A 750 g racing quadcopter lands on bare ground, sometimes on one corner first. This part goes under each of its four arms and keeps screws and arms off the ground.

Measure along the arm from the frame's centre, and down from its flat underside. The arm is nearly 18 mm wide where the part sits, centred at 97 mm. Root screws end at 28 mm and motor screws begin at 120 mm; the root heads stand 1.65 mm proud. The part must stay on through wet grass and dust, and add next to no mass at the arm's end. Yearly need: 8,000.

A soft block does the whole job, so I cut it from black closed-cell foam with an adhesive face. Closed cells don't soak up water from the grass, and the mass is negligible.

It is 10 mm high, which leaves 8.35 mm below the root screw heads before the foam compresses. The footprint is 26 x 12 mm with fully round ends, 281 mm² in all. If one corner carries the whole 7.4 N, the pressure is 26 kPa; standing on four pads it is under 7 kPa.

The 12 mm width leaves almost 3 mm of arm on each side, so a pad stuck on slightly crooked still has full support. The round ends leave no corners to catch and peel. A steel-rule die blanks the shape in one stroke.

The model, in CadQuery:

```python
"""Landing pad. The origin is the centre of its ground face, 97 mm out along the arm; x runs along the arm, z up to the adhesive face."""

import cadquery as cq

PAD_L, PAD_W, PAD_H = 26, 12, 10

pad = cq.Workplane("XY").slot2D(PAD_L, PAD_W).extrude(PAD_H)

result = pad
```
